A 17 kg robotic mower has to climb 20 degrees on wet grass, and this tyre gives it the grip. The wheel must measure 230 mm over everything, as that sets the axle's height. Datum is the wheel axis and the tyre's middle plane, z outward.

The rim's barrel is 198 mm across at the inboard end and narrows to 197 mm near the outboard end. Flanges 208 mm across close the space at z = -24.5 and 24.5. Seven evenly spaced ribs stand about 1.5 mm proud of the barrel; each is a round, 3.8 mm across inboard and 3 mm at its end, centred 98.6 mm from the axis, running from the inboard flange to z = 18.5. The tyre must go on without glue.

It carries 75 N and 13 N m at the peak, in sun, mud and clippings. Quantity: 40,000 a year.

Grip on wet grass comes from studs that press into the turf. Between the 208 mm flanges and the 230 mm outside there are 11 mm for them, and they use all of it.

There are 84 six-sided studs, in three rows of 28, with the middle row shifted by half a pitch so that some always bite. Each is about 15 mm across flats at the root and 4 mm at the tip. The 26 degree taper lets the soft studs strip sideways from a mould with only four slides.

The band under them has a 194 mm bore. It stretches 2 per cent onto the barrel and sits there without glue. The outside grows by nearly 4 mm as the bore goes from 194 to 198 mm, so a tyre that measured 230 mm off the rim would make the wheel almost 234 mm. The tyre is therefore moulded smaller, 204 mm over the band and 226 mm over the studs, which are still 11 mm high; on the rim that gives 208 mm, level with the flanges, and the 230 mm. Seven grooves take the rim's ribs, so the torque doesn't depend on friction: 13 N m at 99 mm radius is 131 N, or 19 N a rib. The band is 49 mm wide and fills the space between the flanges.

Natural rubber, pressed and cured on a mandrel, is soft and tough enough for this. Held stretched in the sun it would crack from ozone, so the compound needs carbon black, wax and an antiozonant.

The model, in CadQuery:

```python
"""Tyre."""

from math import cos, radians, tan
import cadquery as cq

AXLE_Z = 115
TREAD_R, BARREL_R, TYRE_W = 104, 99, 49
TYRE_BORE_R = BARREL_R - 2  # stretched 2% onto the rim
BAND_R, STUD_TIP_R = TREAD_R - 2, AXLE_Z - 2  # off the rim; the stretch brings them out to the flanges' edge and the wheel's outside
STUDS, STUD_ROWS, STUD_R = 28, (-15, 0, 15), 9
STUD_DRAFT = 26  # so that the studs strip from four slides


def slope(angle):
    return tan(radians(angle))


def tyre_keys(radius):
    """Ribs on the rim that carry the torque into the tyre."""
    length = TYRE_W - 6
    key = cq.Solid.makeCone(1.5 + length * slope(0.55), 1.5, length)
    return (
        cq.Workplane("XY", origin=(0, 0, -TYRE_W / 2))
        .polarArray(radius - 0.4, 0, 360, 7)
        .eachpoint(lambda loc: key.moved(loc), True)
    )


half = TYRE_W / 2
stud_root = BAND_R - 1
stud_height = STUD_TIP_R - stud_root
stud_tip = STUD_R - stud_height * slope(STUD_DRAFT) / cos(radians(30))
stud = (
    cq.Workplane(cq.Plane(origin=(0, 0, 0), xDir=(0, 0, 1), normal=(1, 0, 0)))
    .polygon(6, 2 * STUD_R)
    .workplane(offset=stud_height)
    .polygon(6, 2 * stud_tip)
    .loft(ruled=True)
    .val()
)

tyre = (
    cq.Workplane("XZ")
    .polyline([(TYRE_BORE_R + 0.8, -half), (BAND_R, -half), (BAND_R, half), (TYRE_BORE_R - 0.5, half), (TYRE_BORE_R, 1.5 - half)])
    .close()
    .revolve(360, (0, 0, 0), (0, 1, 0))
)
for row, z in enumerate(STUD_ROWS):
    tyre = tyre.union(
        cq.Workplane("XY", origin=(0, 0, z))
        .polarArray(stud_root, row % 2 / 2 * 360 / STUDS, 360, STUDS)
        .eachpoint(lambda loc: stud.moved(loc), True)
    )
tyre = tyre.cut(tyre_keys(TYRE_BORE_R))

result = tyre
```
